Loose contact pins, 1 x 20, must travel from a bin outside a machine to a picking plate inside. A linear vibrator shakes this tray to move them.

Datum: middle of the vibrator's table top, which is 64 wide and 144 long; x across, y inward, z up.
- Vibrator: M5 threads at y ±50.
- Picking plate: rim top at z -11, inner face at y 273.
- Bin: its walls stand 144 apart and go down outside the tray, with M4 screws at y -142 and 22, z 16. It has a floor only at its front, at z 32, and is open behind that. It reaches y -197.
- Closing block under the bin's front: M4 from below at x ±45, y -168.
- Guard at y 108: opening 152 wide from z -4 to 34, with a tongue 132 wide down to z 20. Nothing may touch it.
- Level sensor: looks up at x -61, y 69, through a 5 mm window 2 thick.

25 a year.

Pins slide on it all day, so I use bare stainless 304, 2 mm thick, cut, folded and passivated. No coating can wear off into the pins.

The tray is 144 wide and 455 long, from y -180 to 275, so its open end reaches 2 mm past the rim. Front and sides are folded up to 30 high. That stays 2 under the bin and leaves 4 mm all round in the guard. The folds also stiffen the ends, which stand 108 and 203 mm beyond the table: two walls make the section over 200 times as stiff as the flat floor.

Pressed-in M4 nuts in the side walls take the bin's screws, so the bin comes off by hand. They must be the hardened stainless kind made for stainless sheet: common ones don't hold in 304, and their zinc would wear off into the pins. The floor has two holes for the vibrator, two for the closing block, and one of 5.2 into which the sensor's window is bonded flush.

The model, in FreeCAD:

```python
"""Hopper chute. The origin is the middle of the front wall's outer face, level with the floor's upper face; the middle of the vibrator's table top lies at y 180, z -2."""

import math
import FreeCAD as App
import Part
from FreeCAD import Vector

UP = Vector(0, 0, 1)
DOWN = Vector(0, 0, -1)


def pm(size, about=0):
    return (about - size, about + size)


CLEARANCE = {2: 2.4, 3: 3.4, 4: 4.5, 5: 5.5, 6: 6.6, 8: 9, 10: 11, 12: 13.5}
CLINCH_HOLE = 5.4
HEAVY_T = 2
HOPPER_Y = -670
CHUTE_HALF, CHUTE_Y, CHUTE_Z, CHUTE_H = 72, (-850, -395), 178, 30
CHUTE_SCREWS = [Vector(0, y, 0) for y in pm(50)]
BIN_KNOBS = (-812, -648)
BIN_KNOB_Z = 194
PLUG_SCREWS = [Vector(x, 10, 0) for x in pm(45)]
LEVEL_AT = (-65, -601)
LEVEL_EYE, LEVEL_WINDOW_D = Vector(4, 0, 0), 5  # the level sensor looks up at the pins through a window in the chute's floor


def block(xs, ys, zs):
    """A box between three pairs of sizes."""
    return Part.makeBox(xs[1] - xs[0], ys[1] - ys[0], zs[1] - zs[0], Vector(xs[0], ys[0], zs[0]))


def rounds(d, points, way, length):
    return [Part.makeCylinder(d / 2, length, point, way) for point in points]


def flange(start, end, depth, t):
    """Folds a flange up on a sheet that lies from z = -t to 0, with an inner radius of t. Start to end is the line where the bend begins, with the sheet on its left.
    Depth is measured on the outside, from where the faces would meet."""
    a, b = Vector(start[0], start[1], 0), Vector(end[0], end[1], 0)
    along = (b - a).normalize()
    out = along.cross(UP)
    leg = depth - 2 * t

    def point(r, f, on=0):
        turn = f * math.pi / 2
        return a + out * (r * math.sin(turn)) + UP * (t - r * math.cos(turn) + on)

    edges = [Part.Arc(point(2 * t, 0), point(2 * t, 0.5), point(2 * t, 1)).toShape()]
    edges += Part.makePolygon([point(2 * t, 1), point(2 * t, 1, leg), point(t, 1, leg), point(t, 1)]).Edges
    edges.append(Part.Arc(point(t, 1), point(t, 0.5), point(t, 0)).toShape())
    edges.append(Part.LineSegment(point(t, 0), point(2 * t, 0)).toShape())
    return Part.Face(Part.Wire(edges)).extrude(b - a)


def pan(xs, ys, t, depth):
    """A rectangular sheet of these outside sizes, with flanges of this depth at the left, right and bottom, and a relief where two meet."""
    x0, x1, y0, y1 = xs[0] + 2 * t, xs[1] - 2 * t, ys[0] + 2 * t, ys[1]
    sheet = block((x0, x1), (y0, y1), (-t, 0))
    sheet = sheet.cut([block(pm(t / 2, x), pm(t / 2, y0), (-t, 0)) for x in (x0, x1)])
    u0, u1, v0 = x0 + t / 2, x1 - t / 2, y0 + t / 2
    flanges = [
        flange(start, end, depth, t)
        for start, end in (((u0, y0), (u1, y0)), ((x1, v0), (x1, y1)), ((x0, y1), (x0, v0)))
    ]
    return sheet.multiFuse(flanges).removeSplitter()


LEVEL_WINDOW = LEVEL_EYE + Vector(LEVEL_AT[0], LEVEL_AT[1] - CHUTE_Y[0], 0)

t, length = HEAVY_T, CHUTE_Y[1] - CHUTE_Y[0]
chute = pan(pm(CHUTE_HALF), (0, length), t, CHUTE_H)

holes = rounds(CLEARANCE[5], [p + Vector(0, HOPPER_Y - CHUTE_Y[0], 0) for p in CHUTE_SCREWS], DOWN, t)
holes += rounds(CLEARANCE[4], [p + Vector(0, t, 0) for p in PLUG_SCREWS], DOWN, t)
holes += rounds(LEVEL_WINDOW_D + 0.2, [LEVEL_WINDOW], DOWN, t)
for s in pm(1):
    knobs = [Vector(s * CHUTE_HALF, y - CHUTE_Y[0], BIN_KNOB_Z - CHUTE_Z - t) for y in BIN_KNOBS]
    holes += rounds(CLINCH_HOLE, knobs, Vector(-s, 0, 0), t)

result = chute.cut(holes)
Part.show(result)
```
